The elbow of a light picking arm turns about an upright axis through 203 degrees, and its upper bearing needs a journal on the arm below it. That arm ends in a plate 4 mm thick with a 6.00 mm bore, and a servo's case lies only 0.2 mm under the plate. The bearing is 6 x 12 x 4 with an inner ring 7.8 mm across; its lower face must sit 0.7 mm above the plate, and it brings about 70 N sideways and 11 N downward. The arm works in damp greenhouse air, and 20 are built a year.

A plain dowel would give the bearing no height, so the pin has three short steps. The shank is 6.02 and presses into the plate with 0.02 of interference. It stops 0.5 short of the plate's underside, so it can't touch the servo.

The collar stands on the plate. It is 0.7 high, which sets the bearing's height and carries the 11 N. At 7.8 across it touches only the inner ring, and the outer one turns free. The journal above it is 6.006 and 4 long, as long as the bearing is wide.

The 70 N act 2.7 mm above the plate: 189 N mm on a 6 mm section is 9 MPa, so strength decides nothing. Damp does, and I turn the pin from 303 stainless, which cuts cleanly. Both ends have a 0.3 chamfer to start the press fits.

The model, in FreeCAD:

```python
"""Elbow pin."""

import FreeCAD as App
import Part
from FreeCAD import Vector

LEAD_IN, FINE_LEAD_IN, PRESS = 0.5, 0.3, 0.02

MF126 = dict(bore=6, d=12, w=4, flange=13.6, lip=0.8, ring=7.8)
ELBOW = dict(top=MF126)
PLATE_T = 4
TOP_GAP = 1.5
JOURNAL_FIT = 0.006


def turned(points):
    """Revolves a half section (radius, z) about z."""
    outline = Part.makePolygon([Vector(r, 0, z) for r, z in points + points[:1]])
    return Part.Face(outline).revolve(Vector(0, 0, 0), Vector(0, 0, 1), 360)


def pin_line(joint):
    """Half section of the pin under a top bearing, from its lower end; its collar stands on the cap plate at z = 0."""
    size, c = joint["top"], FINE_LEAD_IN
    shank, collar, journal, face = (size["bore"] + PRESS) / 2, size["ring"] / 2, (size["bore"] + JOURNAL_FIT) / 2, TOP_GAP - size["lip"]
    low, high = LEAD_IN - PLATE_T, face + size["w"]
    return [(shank - c, low), (shank, low + c), (shank, 0), (collar, 0), (collar, face), (journal, face), (journal, high - c), (journal - c, high)]


joint = ELBOW

line = pin_line(joint)
result = turned([(0, line[0][1]), *line, (0, line[-1][1])])
Part.show(result)
```
